The electrics of a robot sit in a closed hull without cooling vents, on a carrier that must pass the motor driver's heat into the 3 mm steel floor, between two tubes 360 mm apart. The carrier goes in from above, through an opening of 272 x 414 mm (x, y) between welded ribs and rails. From the carrier's middle (x, y), the floor has M6 studs with 7.5 mm collars at ±115, ±185. M4 screws hold the driver (130 x 190 mm base) at x -105 and -5, y ±88; the contactor at x -65 and 5, y 150; the main fuse at x 28 and 112, y 135; small fuses at x 46, y 49 and 101, and x -98, y 112 and 164; and the receiver at x -48 and 8, y -150. M3 standoffs for a circuit board stand at x 41 and 115, y -110, -50 and 10; 120 carriers a year.

Heat decides the material and the fit: an aluminium plate lying flat on the floor in thermal paste. At 260 x 400 mm it has about four times the area of the driver's base, so it spreads the heat before the thinner steel has to take it.

Nothing may stick out below. The units therefore screw into M4 threads in the plate itself, and 6 mm gives those 1.5 diameters. The board's standoffs are held by M3 screws from underneath, in 3.4 mm holes countersunk to 6.8 so that the heads lie flush.

Four 8 mm holes pass over the studs' 7.5 mm collars, which would otherwise lift the plate off the floor.

The plate is laser-cut from 5052-H32, with threads and countersinks made in a jig. All units can be mounted on the bench and lowered in together.

The model, in build123d:

```python
"""Electronics plate. Carries the electrics and passes the driver's heat to the hull's floor."""

from build123d import *

DECK = (260, 400, 6)
DECK_HOLE = 8
STANDOFF_HOLE = 3.4
STANDOFF_SINK = 6.8
DECK_STUDS = [(x, y) for x in (-115, 115) for y in (-185, 185)]
DRIVER_AT = (-55, 0)
DRIVER_HOLES = [(x, y) for x in (-50, 50) for y in (-88, 88)]
CONTACTOR_AT = (-30, 150)
CONTACTOR_HOLES = [(-35, 0), (35, 0)]
FUSE_AT = (70, 135)
FUSE_HOLES = [(-42, 0), (42, 0)]
BRANCH_AT = ((46, 75), (-98, 138))
BRANCH_HOLES = [(0, -26), (0, 26)]
RECEIVER_AT = (-20, -150)
RECEIVER_HOLES = [(-28, 0), (28, 0)]
UNIT_THREAD = 4
UNIT_HOLES = [(DRIVER_AT, DRIVER_HOLES), (CONTACTOR_AT, CONTACTOR_HOLES), (FUSE_AT, FUSE_HOLES), (RECEIVER_AT, RECEIVER_HOLES), *[(at, BRANCH_HOLES) for at in BRANCH_AT]]
UNIT_SCREWS = [(at[0] + x, at[1] + y) for at, holes in UNIT_HOLES for x, y in holes]
BOARD_AT = (78, -50)
BOARD_HOLES = [(x, y) for x in (-37, 37) for y in (-60, 0, 60)]
STANDOFFS = [(BOARD_AT[0] + x, BOARD_AT[1] + y) for x, y in BOARD_HOLES]

with BuildPart() as plate:
    with BuildSketch():
        RectangleRounded(DECK[0], DECK[1], 6)
        for places, d in ((DECK_STUDS, DECK_HOLE), (UNIT_SCREWS, UNIT_THREAD)):
            with Locations(*places):
                Circle(d / 2, mode=Mode.SUBTRACT)
    extrude(amount=DECK[2])
    with Locations(Rot(180, 0, 0)):
        with Locations(*[(x, -y) for x, y in STANDOFFS]):
            CounterSinkHole(STANDOFF_HOLE / 2, STANDOFF_SINK / 2, counter_sink_angle=90)

result = plate.part
```
